The right half of a bench plate washer holds its mains parts. This part closes that half from above and carries the keypad. Millimetres: x from the rear, y from the left, z from the bench.

- The housing's walls below end on an arc of radius 500 about x 62, z -361, and ahead of it on a deck at z 81. Their outer faces stand at x 0 and 366, y 146.7 and 275 at z 4, and lean in by 1 degree.
- M3 threads point up at y 170.8 and 250.8: at x 96 on pillars ending at z 161, at x 322 through the deck.
- Keypad plate: flat, 74 x 98 x 1.5, its face centred at x 190.6, y 210.8, z 161.7 and sloping 13.8 degrees to the front. Posts and display below it reach 33 behind the centre, 17 ahead and 41 to each side.
- Keys are pressed with 4 N.
- IEC 61010-1; wiped with ethanol.
- 1,500 a year.

This is a large curved shell over mains parts, so it is moulded in flame-retardant PC-ABS V0, with 3 mm walls. Its sides continue the 1 degree lean of the housing below, which also lets them leave the mould.

The lower edge follows the housing's arc at radius 500.2, which leaves a 0.2 mm seam, and meets the deck at the front. The roof is an arc of radius 540 about the same centre.

A flat keypad under a curved roof must be sunk. Over the plate's half length of 37 mm the roof falls 37² / (2 x 540) = 1.3 mm. With its middle 1.7 mm deep, the plate's ends still lie 0.4 mm below the surface. A ledge 2.2 mm thick carries the plate's edge, and the opening inside it lets posts and display through. The recess walls follow the mould's pull, not the plate's slope.

Four bosses take threaded inserts. The rear pair is only 14 mm long, because the pillars come up to meet it.

CAD program (build123d, mm):

```python
"""Cover."""

import math
from build123d import *

ON = (Align.CENTER, Align.CENTER, Align.MIN)
CUT, KEEP = Mode.SUBTRACT, Mode.INTERSECT
DEPTH = 366
WIDTH = 275
SKIRT_Z = 4
DECK_Z = 81
WALL = 3
DRAFT = 1
CORNER = 5
LEAN = (DECK_Z - SKIRT_Z) * math.tan(math.radians(DRAFT))  # the walls stand so far in at the deck
TOWER_Y = 148
ARCH_X, ARCH_TOP, ARCH_R, SEAM_R, COVER_BEVEL = 62, 179, 540, 500, (8, 4)
COVER_NOSE = (351, 95), (364.6, 83.5)
COVER_Y = (TOWER_Y + WIDTH - LEAN) / 2
ARCH, COVER_SEAM_R = Location((ARCH_X, COVER_Y, ARCH_TOP - ARCH_R), (90, 0, 0)), SEAM_R + 0.2
COVER_PILLAR_L, BOSS_D, INSERT_D, INSERT_L = 80, 8, 4, 5
COVER_BOSSES = [(x, COVER_Y + side * 40, z) for x, z in ((96, DECK_Z + COVER_PILLAR_L), (322, DECK_Z)) for side in (-1, 1)]
PAD_X, PAD_L, PAD_W, PAD_T, PAD_SUNK = 191, 74, 98, 1.5, 1.7
PAD_TILT = math.degrees(math.asin((PAD_X - ARCH_X) / ARCH_R))
PAD = Pos(ARCH_X, COVER_Y, ARCH_TOP - ARCH_R) * Rot(0, PAD_TILT, 0) * Pos(0, 0, ARCH_R - PAD_SUNK)


def about(middle, size):
    return middle - size / 2, middle + size / 2


def block(x, y, z, r=0, taper=0):
    """A block between limits, x and y taken at z[0]. It narrows toward z[1], which may lie below."""
    with BuildPart() as solid:
        with BuildSketch():
            RectangleRounded(x[1] - x[0], y[1] - y[0], r) if r else Rectangle(x[1] - x[0], y[1] - y[0])
        extrude(amount=abs(z[1] - z[0]), taper=taper)
    return Location((sum(x) / 2, sum(y) / 2, z[0]), (180 * (z[1] < z[0]), 0, 0)) * solid.part


def turned(profile):
    with BuildPart() as solid:
        with BuildSketch(Plane.XZ):
            Polygon(*profile, align=None)
        revolve(axis=Axis.Z)
    return solid.part


def arch(x, top, radius, y, bevel, inset):
    """A wheel about y whose bevelled rim is the top of a housing."""
    r, side = radius - inset, inset * math.tan(math.atan2(bevel[1], bevel[0]) / 2)
    rim = [(0, y[0] - bevel[0] + side), (r - 2 * bevel[1], y[0] - bevel[0] + side), (r, y[0] + bevel[0] + side)]
    return Location((x, 0, top - radius), (-90, 0, 0)) * Rot(0, 0, 90) * turned(rim + [(a, sum(y) - b) for a, b in rim[::-1]])


def facet(low, high, inset):
    """The plane through two points in x and z, facing the front."""
    return Plane(origin=(low[0], 0, low[1]), z_dir=(high[1] - low[1], 0, low[0] - high[0])).offset(-inset)


def hollow_of(body, wall):
    """The room inside a shell, its corners round by half the wall."""
    with BuildPart() as room:
        add(body(1.5 * wall))
        offset(amount=wall / 2)
    return room.part


def over_pad(x, y, depth):
    """What lies over a part of the keypad, down to a depth below its plate's face; its walls stand along the mould's pull."""
    x = [(PAD * Pos(v, 0, -PAD_T)).position.X for v in x]
    with BuildPart() as room:
        add(block((x[0] - 0.3, x[1] + 0.3), (COVER_Y + y[0] - 0.3, COVER_Y + y[1] + 0.3), (ARCH_TOP, ARCH_TOP - 45), 2, 0.6))
        split(bisect_by=Plane(PAD).offset(-depth))
    return room.part


def cover_body(inset):
    with BuildPart() as body:
        add(block((inset, DEPTH - inset), (TOWER_Y - LEAN + inset, WIDTH - inset), (SKIRT_Z, ARCH_TOP + 1), 0 if inset else CORNER, DRAFT))
        add(arch(ARCH_X, ARCH_TOP, ARCH_R, (TOWER_Y + 1, WIDTH - LEAN - 1), COVER_BEVEL, inset), mode=KEEP)
        split(bisect_by=facet(*COVER_NOSE[::-1], inset), keep=Keep.BOTTOM)
        split(bisect_by=Plane.XY.offset(DECK_Z - 6 - inset))
        if not inset:
            add(over_pad(about(0, PAD_L + 1.2), about(0, PAD_W + 0.4), PAD_T), mode=CUT)
    return body.part


with BuildPart() as cover:
    add(cover_body(0))
    with BuildPart(mode=CUT):
        add(hollow_of(cover_body, WALL))
        with BuildPart(mode=CUT):  # the ledge under the keypad
            x = [(PAD * Pos(v, 0, 0)).position.X for v in about(0, PAD_L + 6)]
            add(block(x, about(COVER_Y, PAD_W + 5), (ARCH_TOP + 1, ARCH_TOP - 45), 3, 0.6))
            split(bisect_by=Plane(PAD).offset(-PAD_T - 2.2))
    with Locations(ARCH):
        Cylinder(COVER_SEAM_R, WIDTH, mode=CUT)
    split(bisect_by=Plane.XY.offset(DECK_Z))
    add(over_pad((-PAD_L / 2 + 2.5, PAD_L / 2 - 5), about(0, PAD_W - 12), 9), mode=CUT)
    for x, y, z in COVER_BOSSES:
        high = ARCH_TOP - ARCH_R + math.sqrt((ARCH_R - WALL) ** 2 - (x - ARCH_X) ** 2) - z
        with BuildPart():
            with Locations((x, y, z)):
                Cone(BOSS_D / 2 - 0.3, BOSS_D / 2 + 0.1, high + 5, align=ON)
                Cone(INSERT_D / 2, INSERT_D / 2 - 0.35, high + 5, align=ON, mode=CUT)
                Cylinder(INSERT_D / 2, INSERT_L, align=ON, mode=CUT)
            with Locations(ARCH):
                Cylinder(ARCH_R - WALL / 2, WIDTH, mode=KEEP)

result = cover.part
```
